The forearm frame of a robotic hand carries five servos and joins the palm to the stand. Datum: on the stand's deck, centred at (0, 14); x toward the little finger, y toward the palm side, z up. Servo cases stand upright, 40.5 × 20, tab holes 48 × 10. Tab centres: (-10.1, 6, 41), (10.1, 6, 89), (-34, 12, 88), outputs +y; (10.1, -10, 34), (-10.1, -10, 89), outputs -y. Palm struts end at z 120: y -6 to 15, x -24 to -17.2 and 20.3 to 24; M3 screws enter along x at y -1 and 10, z 125. Deck screws, M3: x ±19.5, y -4.5 and 12.5. A slot through the 4 mm deck, 20.3 × 6.3 and centred at (0, -7), takes a key. Two cable ties, 2.5 mm wide, bind the servos to the frame at z 50 and 92; the upper one also holds the outer servo. Three 0.5 mm tendons turn at y 21, z 125, x -19, -8 and 3; a fourth crosses from (21.2, -10, 116) to (16, -3.5, 133). Each pulls 42 N, or 90 N stalled. It reaches 55 °C. Fifty a year.

Four servos lie between two tab faces 16 mm apart, so a flat ladder of that depth carries them. The left pair's screws enter one crossbar from opposite faces, and 16 mm holds both. The ladder is 48 mm wide, flush with the struts.

PETG stands 55 °C. Printed flat, the frame has its layers along its length, and fifty a year pay for no mould. Windows clear each case by 0.25 mm a side.

The fifth servo hangs outside. A lug takes its lower tab, and a toe over its case takes the tendon's upward pull.

The struts stand in mortises 10 mm deep, with 0.15 mm play and threaded inserts for their screws. Two heels at the foot reach out to y 18, so that the rear deck screws find plastic.

Three tendons turn in a rib only 5 mm thick, so its eyes are drilled for brass eyelets. The fourth runs through a printed tunnel that bends on a 20 mm radius.

CAD program (CadQuery, mm):

```python
"""Forearm frame. A ladder with two servo windows; it stands where it lies in the product.
The deck is at z 43 here, so each z is 43 more than in the brief; x and y are the same."""

import math
import cadquery as cq

BORE_D = 1.8
BAR_BACK = -6
STRUT_FACE = 15
LEFT_STRUT, RIGHT_STRUT = (-17.2, -24.2), (20.3, 22)  # inner edges: x at the foot and at the window's top
PALM_BENDS, PALM_BEND_Y = {"index": (-8.7, 230, 8), "middle": (-4, 230.3, 8), "ring": (7, 226, 20), "little": (15.5, 228.5, 20)}, 4.5
CROSSING_R = 20
EYELET_D = 2
FLARE = 0.5
EYE_L, EYE_SEAT = 5, 2.1  # each eyelet's flared ends lie in the countersinks of its eye
TENON_BOTTOM, WRIST_SCREW_Z, WRIST_SCREW_YS = 163, 168, (-1, 10)  # the struts' feet stand in mortises of the frame, two screws in each
FIT = 0.15  # play a side where printed pieces locate each other
WRIST_INSERTS = [(x, y, WRIST_SCREW_Z) for x in (LEFT_STRUT[0] + FIT, RIGHT_STRUT[0] - FIT) for y in WRIST_SCREW_YS]
HEAD_BOTTOM, HEAD_FACE, GUIDE_TOP = 160, 17.5, 24.5  # the frame's head, and its rib that lifts three tendons over the servos
GUIDE_EYES, GUIDE_EYE_Y = {"index": -19, "middle": -8, "ring": 3}, 21
CASE_L = 40.5
CASE_W = 20
CASE_ABOVE = 9
TAB_T = 2.5
TAB_PITCH = (48, 10)
OUTPUT_X = 10
GROMMET_L = 2.5
GROMMET_W = 4.6
LINE_R = 12
LINE_Z = 17
LEAD_NOTCH = (7.3, 4)  # beyond the case, and across: the lead bends aside in it as the servo goes in
FRAME_W, FRAME_TOP, FRAME_SHOULDER, SEAM_Z = 48, 179, 173, 161
FRAME_FRONT, FRAME_BACK = -10, 6
COLUMN, UPPER_ROW = 10.1, 132
LOWER_ROW = UPPER_ROW - TAB_PITCH[0]
LOWEST_ROW = LOWER_ROW - 7  # the little servo's tab stays clear of the ring servo's grommet and lead
SIDE_X, SIDE_Y, SIDE_Z, LUG_T = -(FRAME_W + CASE_W) / 2, 12, 131, 8
TOE_REACH, TOE_H, WEB_T = 3.5, 4, 3.2  # the toe over the side servo's case takes its tendon's pull
FOOT_BACK, FOOT_RIB, FOOT_H = 18, 11, (9, 13)
FOOT_SCREWS = [(x, y) for x in (-19.5, 19.5) for y in (-4.5, 12.5)]
KEY_W, KEY_T, KEY_H = 20, 6, 3
CROSSING = [(21.2, FRAME_FRONT, 159), (16, -3.5, 176)]  # the little finger's tendon crosses to the palm side
SERVOS = {  # at, out, end, side
    "index": ((SIDE_X, SIDE_Y, SIDE_Z), 1, -1, 1),
    "middle": ((-COLUMN, FRAME_BACK, LOWER_ROW), 1, -1, -1),
    "ring": ((COLUMN, FRAME_BACK, UPPER_ROW), 1, -1, -1),
    "little": ((COLUMN, FRAME_FRONT, LOWEST_ROW), -1, -1, 1),
    "thumb": ((-COLUMN, FRAME_FRONT, UPPER_ROW), -1, 1, 1),
}
DIGITS = list(SERVOS)
STAND_TOP = 43
INSERT_D = 4
INSERT_HOLE = 8
WRIST_INSERT_HOLE = 10
TAB_PILOT = 2.3
LEAD_IN = 0.4


def across(y):
    """A workplane at y, in the product's x and z; it extrudes toward -y."""
    return cq.Workplane("XZ", origin=(0, y, 0))


def along(x):
    """A workplane at x, in the product's y and z; it extrudes toward +x."""
    return cq.Workplane("YZ", origin=(x, 0, 0))


def slab(x, y, z):
    """A block between two values on each axis."""
    return cq.Workplane("XY", origin=(x[0], y[0], z[0])).box(x[1] - x[0], y[1] - y[0], z[1] - z[0], centered=False)


def bore(at, way, d, depth, lead=LEAD_IN):
    """A hole from at along way, with a lead-in at its mouth."""
    wall = [(0, -0.2), (d / 2 + lead + 0.2, -0.2), (d / 2, lead), (d / 2, depth), (0, depth)]
    hole = cq.Workplane("XZ").polyline(wall).close().revolve(360, (0, 0, 0), (0, 1, 0))
    return hole.val().moved(cq.Plane(at, normal=way).location)


def tools(shapes):
    return cq.Workplane("XY").newObject(list(shapes))


def tunnel(corners, radius):
    """A tendon's round way; it bends on arcs inside the piece, so that the line leaves its mouths straight."""
    corners = [cq.Vector(*c) for c in corners]
    start, edges = corners[0], []
    for a, b, c in zip(corners, corners[1:], corners[2:]):
        u, v = (b - a).normalized(), (c - b).normalized()
        reach = radius * math.tan(u.getAngle(v) / 2)
        bend, end = b - u * reach, b + v * reach
        edges += [cq.Edge.makeLine(start, bend), cq.Edge.makeTangentArc(bend, u, end)]
        start = end
    edges.append(cq.Edge.makeLine(start, corners[-1]))
    mouth = cq.Plane(corners[0], normal=corners[1] - corners[0])
    return cq.Workplane(mouth).circle(BORE_D / 2).sweep(cq.Wire.assembleEdges(edges))


def eye(x):
    sunk = FLARE - (EYE_SEAT - EYELET_D) / 2
    upper = bore((x, GUIDE_EYE_Y, FRAME_SHOULDER), (0, 0, -1), EYE_SEAT, EYE_L / 2, sunk)
    lower = bore((x, GUIDE_EYE_Y, FRAME_SHOULDER - EYE_L), (0, 0, 1), EYE_SEAT, EYE_L / 2, sunk)
    return upper.fuse(lower).clean()


def servo_plane(digit):
    at, out, end, _ = SERVOS[digit]
    return cq.Plane(at, (0, 0, end), (0, out, 0))


def leaves(digit, guide):
    """Where a tendon leaves its spool for its first guide."""
    _, out, end, side = SERVOS[digit]
    place = servo_plane(digit)
    reach = cq.Vector(*guide) - place.toWorldCoords((OUTPUT_X, 0, 0))
    lean = math.asin(LINE_R / math.hypot(reach.x, reach.z)) - side * math.atan2(reach.x, reach.z)
    turn = out * side * (math.pi / 2 * end - lean)
    return place.toWorldCoords((OUTPUT_X + LINE_R * math.cos(turn), LINE_R * math.sin(turn), LINE_Z)).toTuple()


def tab_screws(digit):
    """The side servo's upper tab stays empty: the toe and the cable tie hold that end."""
    ends = (1,) if digit == "index" else (1, -1)
    return [servo_plane(digit).toWorldCoords((e * TAB_PITCH[0] / 2, s * TAB_PITCH[1] / 2, 0)).toTuple() for e in ends for s in (1, -1)]


half, depth, room = FRAME_W / 2, FRAME_BACK - FRAME_FRONT, 0.25
left, right, lug_top_z = LEFT_STRUT[0] + FIT, RIGHT_STRUT[0] - FIT, SIDE_Z - CASE_L / 2 - 2 * room

part = (
    across(FRAME_BACK)
    .polyline([(-half, STAND_TOP), (half, STAND_TOP), (half, FRAME_SHOULDER), (right, FRAME_SHOULDER), (right, FRAME_TOP), (left, FRAME_TOP),
               (left, FRAME_SHOULDER), (-half, FRAME_SHOULDER)])
    .close()
    .extrude(depth)
)
for digit in DIGITS[1:]:
    x, _, z = SERVOS[digit][0]
    part = part.cut(across(FRAME_BACK).center(x, z).rect(CASE_W + 2 * room, CASE_L + 2 * room).extrude(depth))
windows = cq.selectors.BoxSelector((1 - half, FRAME_FRONT - 1, STAND_TOP + 1), (half - 1, FRAME_BACK + 1, HEAD_BOTTOM))
part = part.faces("|Y").edges(windows).chamfer(LEAD_IN)

# the line under the wrist block
part = part.cut(cq.Workplane("YZ").center(FRAME_FRONT, SEAM_Z).polygon(4, 0.9 * math.sqrt(2)).extrude(half, both=True))

# head and tendon guide
part = part.union(
    cq.Workplane("YZ")
    .polyline([(FRAME_BACK, HEAD_BOTTOM), (HEAD_FACE, HEAD_BOTTOM), (HEAD_FACE, FRAME_SHOULDER - EYE_L), (GUIDE_TOP, FRAME_SHOULDER - EYE_L),
               (GUIDE_TOP, FRAME_SHOULDER), (FRAME_BACK, FRAME_SHOULDER)])
    .close()
    .extrude(half, both=True)
)
part = part.edges("|Z").edges(">Y").fillet(3)

sole, web_top, toe = SIDE_Z + CASE_L / 2, FRAME_SHOULDER - EYE_L, -half - TOE_REACH
part = part.union(slab((-half, WEB_T - half), (FRAME_BACK, SIDE_Y + CASE_ABOVE), (sole, web_top)))

# toe, behind the side servo's upper tab
part = part.union(
    across(SIDE_Y + CASE_ABOVE)
    .polyline([(toe, sole + LEAD_IN), (toe + LEAD_IN, sole), (-half, sole), (-half, sole + 2 * TOE_H), (toe, sole + TOE_H)])
    .close()
    .extrude(CASE_ABOVE - TAB_T - 2 * room)
)

near, far, mouth = BAR_BACK - FIT, STRUT_FACE + FIT, FRAME_SHOULDER - 0.6
for start, end in ((-half, left), (right, half)):  # mortises for the struts
    part = part.cut(
        along(start)
        .polyline([(near, TENON_BOTTOM), (far, TENON_BOTTOM), (far, mouth), (far + 0.6, FRAME_SHOULDER), (near - 0.6, FRAME_SHOULDER), (near, mouth)])
        .close()
        .extrude(end - start)
    )

for start in (-half, half - FOOT_RIB):  # heels
    part = part.union(
        along(start)
        .polyline([(FRAME_BACK, STAND_TOP), (FOOT_BACK, STAND_TOP), (FOOT_BACK, STAND_TOP + FOOT_H[0]), (FRAME_BACK, STAND_TOP + FOOT_H[1])])
        .close()
        .extrude(FOOT_RIB)
    )

# lug under the side servo
part = part.union(
    cq.Workplane("XY", origin=(0, 0, lug_top_z))
    .polyline([(-half, SIDE_Y), (SIDE_X - 8, SIDE_Y), (SIDE_X - 8, SIDE_Y - LUG_T), (-half - 6, SIDE_Y - LUG_T), (-half, SIDE_Y - LUG_T - 6),
               (-half + 3, SIDE_Y - LUG_T - 6), (-half + 3, SIDE_Y)])
    .close()
    .extrude(-6.5)
)

part = part.union(slab((-KEY_W / 2, KEY_W / 2), (FRAME_FRONT, FRAME_FRONT + KEY_T), (STAND_TOP - KEY_H, STAND_TOP)))
part = part.faces("<Z").edges().chamfer(0.6)

for digit in DIGITS[1:]:  # a stepped notch lets each grommet pass, with its lead
    for long, wide in ((GROMMET_L + 2 * room, GROMMET_W + 2 * room), LEAD_NOTCH):
        part = part.cut(cq.Workplane(servo_plane(digit)).center((CASE_L + long) / 2, 0).rect(long, wide).extrude(-depth))

part = part.cut(tools(bore(at, (0, -out, 0), TAB_PILOT, LUG_T + 0.1) for d, (_, out, _, _) in SERVOS.items() for at in tab_screws(d)))
part = part.cut(tools(bore(at, (-at[0], 0, 0), INSERT_D, WRIST_INSERT_HOLE, 0.2) for at in WRIST_INSERTS))
part = part.cut(tools(eye(x) for x in GUIDE_EYES.values()))
part = part.cut(tools(bore((x, y, STAND_TOP), (0, 0, 1), INSERT_D, INSERT_HOLE, 0.2) for x, y in FOOT_SCREWS))

bend_x, bend_z, _ = PALM_BENDS["little"]
part = part.cut(tunnel([leaves("little", CROSSING[0]), *CROSSING, (bend_x, PALM_BEND_Y, bend_z)], CROSSING_R))

result = part
```
